Please design the lower bearing for a sprung locking pin in an aluminium tool holder, 300 a year. Heights are from the holder's tool face. The pin is hardened steel, 7.45 mm across; its foot stands at 11 mm when locked and drops 7 mm on release. A wheel on the pin comes down flat on a floor at 18 mm, and the bearing lies in that floor, below its surface. It has to go in from above, through an 11 mm bore on the same axis. The seat can be bored to whatever you need. Side load on the pin here is 410 N when locked. It runs in silicone grease with some dust about, and only moves at tool changes.

Access decides the outside: to drop through an 11 mm bore without touching it, the bush is a plain cylinder of 10 mm nominal, with no flange. It lands on a shoulder instead. The diameter is up to 0.03 mm over its seat, for a press fit with retaining compound.

It is 6 mm long and sits from 11.9 to 17.9 mm. The top is 0.1 mm under the floor, so the wheel lands on aluminium and never on the bush. The bottom is above the pin's foot at 11 mm, so the whole length bears in the locked position and the foot never has to find the bore again.

The 7.5 mm bore leaves 0.05 mm of play before pressing. The tightest press closes it by about 0.02 mm, so about 0.03 mm remains and the pin still runs free. The load is light: 410 / (7.5 × 5.4) = 10 MPa. Phosphor bronze, turned and reamed, runs well in grease against hardened steel. All edges have 0.3 mm chamfers, which start it in the seat and guide the pin in.

The model, in OpenSCAD:

```openscad
// Lower bush. z counts up from its lower end, which sits 11.9 mm above the holder's tool face.

$fn = 96;

edge = 0.3;  // broken edges
pin_d = 7.5;
lower_bush_d = 10;  // passes straight down through the 11 mm bore above
lower_bush_l = 6;
lower_bush_press = 0.03;

module bush() {
    ro = (lower_bush_d + lower_bush_press) / 2;
    ri = pin_d / 2;

    rotate_extrude()
        polygon([
            [ri + edge, 0],
            [ro - edge, 0],
            [ro, edge],
            [ro, lower_bush_l - edge],
            [ro - edge, lower_bush_l],
            [ri + edge, lower_bush_l],
            [ri, lower_bush_l - edge],
            [ri, edge]
        ]);
}

bush();
```
